Under the work place of a sample changer, a small motor spins two magnets that drive a stir bar. The motor needs a holder on a removable cover, and goes in and out with it from below. Origin: the motor's axis at the cover's upper face; y runs rearward.

1. Motor: 28 mm diameter, 44 mm long with its sensor, shaft up, mounting face at height 79 mm. It has a 7 mm pilot and two M3 threads 17 mm apart across x.
2. The magnets' carrier turns above, from height 84 mm.
3. The cover has M4 threads at (±13, 40), reached from above.
4. Everything passes through an opening from x = -25 to 25 that ends at y = 53. A wall stands at y = -21.
5. Torque is up to 0.03 N m, speed up to 2,500 rpm, and the moving and fixed mass about 0.1 kg.
6. 600 pieces a year.

Space decides the shape. A bracket with a foot on each side of the 28 mm motor would hardly leave room for M4 heads in a 50 mm opening, and the wall rules out a foot in front. One upright behind the motor remains, which makes a Z of 1.5 mm sheet steel, laser-cut, bent twice and zinc plated.

It is 44 mm wide, so it passes the opening with 3 mm at each side. The upper leg ends at y = -18, 3 mm from the wall, and the foot at y = 50, 3 mm from the opening's end. The upright's inner face is 25.25 mm from the axis, 11 mm clear of the motor.

The top face lies at 80.5 mm, which leaves 3.5 mm under the carrier for low screw heads. The torque is negligible for the sheet. The concern is vibration: 2,500 rpm is 42 Hz on a single leg 79 mm high, and this has to be tested.

The model, in CadQuery:

```python
"""Stirrer bracket."""

import cadquery as cq

FOOT_H = 9
BRACKET_T = 1.5
STIR_MOTOR_Z = 88
MOTOR_HOLES = 17
STIR_BRACKET = (44, 18, 26, 24)  # width, nose, upright, foot
STIR_BRACKET_SCREWS = [(x, 40) for x in (-13, 13)]

(w, nose, upright, foot), t, top = STIR_BRACKET, BRACKET_T, STIR_MOTOR_Z - FOOT_H
front, rear = upright - t / 2, upright + t / 2  # faces of the upright


def bend_edges(*points):
    """The edges across the width that pass through the given (y, z) corners."""
    first, second = [cq.selectors.NearestToPointSelector((0, y, z)) for y, z in points]
    return first + second


# Sheet with square bends of inside radius t
bracket = (
    cq.Workplane("YZ")
    .polyline([
        (-nose, top + t),
        (rear, top + t),
        (rear, t),
        (upright + foot, t),
        (upright + foot, 0),
        (front, 0),
        (front, top),
        (-nose, top),
    ])
    .close()
    .extrude(w / 2, both=True)
    .edges(bend_edges((front, top), (rear, t)))
    .fillet(t)
    .edges(bend_edges((rear, top + t), (front, 0)))
    .fillet(2 * t)
)

# Motor boss, motor screws and foot screws
bracket = (
    bracket.copyWorkplane(cq.Workplane("XY", origin=(0, 0, top + t)))
    .pushPoints([(0, 0)])
    .hole(7.2)
    .pushPoints([(-MOTOR_HOLES / 2, 0), (MOTOR_HOLES / 2, 0)])
    .hole(3.4)
    .pushPoints(STIR_BRACKET_SCREWS)
    .hole(4.5)
)

result = bracket
```
